Two 6002 ball bearings (15 x 32 x 9 mm) carry the shaft of a drone's propeller motor, turning at up to 2,500 rpm. Their facing sides are 18 mm apart. An M6 screw in the shaft's end clamps both inner rings against a collar, with about 6 kN.

Your part keeps the inner rings apart under that force. It turns with the 15 mm shaft and may touch only the inner rings, whose faces are 20.4 mm across. Seals and outer rings stand still. The space is closed and dry, with some warmth from the motor. We need 120,000 a year, and they should cost next to nothing.

A plain ring is enough, so I cut it from 6061-T6 aluminium tube on an automatic lathe and tumble off the burrs. Only the length and the end faces matter. The lathe faces one end and parts off the other in the same grip, which keeps them parallel within 0.02 mm. A saw is cheaper, but can leave them 0.1 mm out. The ring shortens by only 0.025 mm under 6 kN, so one side would then take most of the force and bend the shaft.

It is 18 mm long, the distance between the bearings. The tube is 18 mm outside with a 1.2 mm wall. That leaves a 15.6 mm bore, which slides over the shaft with 0.3 mm all round. The outside stays 1.2 mm inside the edge of the inner rings' faces, so it can't rub on a seal.

The wall has 63 mm2 of section. Under 6 kN it sees 95 MPa, well below what 6061-T6 yields at, so the spacing holds when the screw is tightened.

The model, in OpenSCAD:

```openscad
// Bearing spacer.

$fn = 96;

eps = 0.01;

bearing = [15, 32, 9];  // 6002
bearing_z = [36.5, 63.5];

d = 18;
wall = 1.2;
z0 = bearing_z[0] + bearing[2];
z1 = bearing_z[1];

module ring(bore, d, z0, z1) {
    translate([0, 0, z0])
        difference() {
            cylinder(d = d, h = z1 - z0);
            translate([0, 0, -eps])
                cylinder(d = bore, h = z1 - z0 + 2 * eps);
        }
}

ring(d - 2 * wall, d, z0, z1);
```
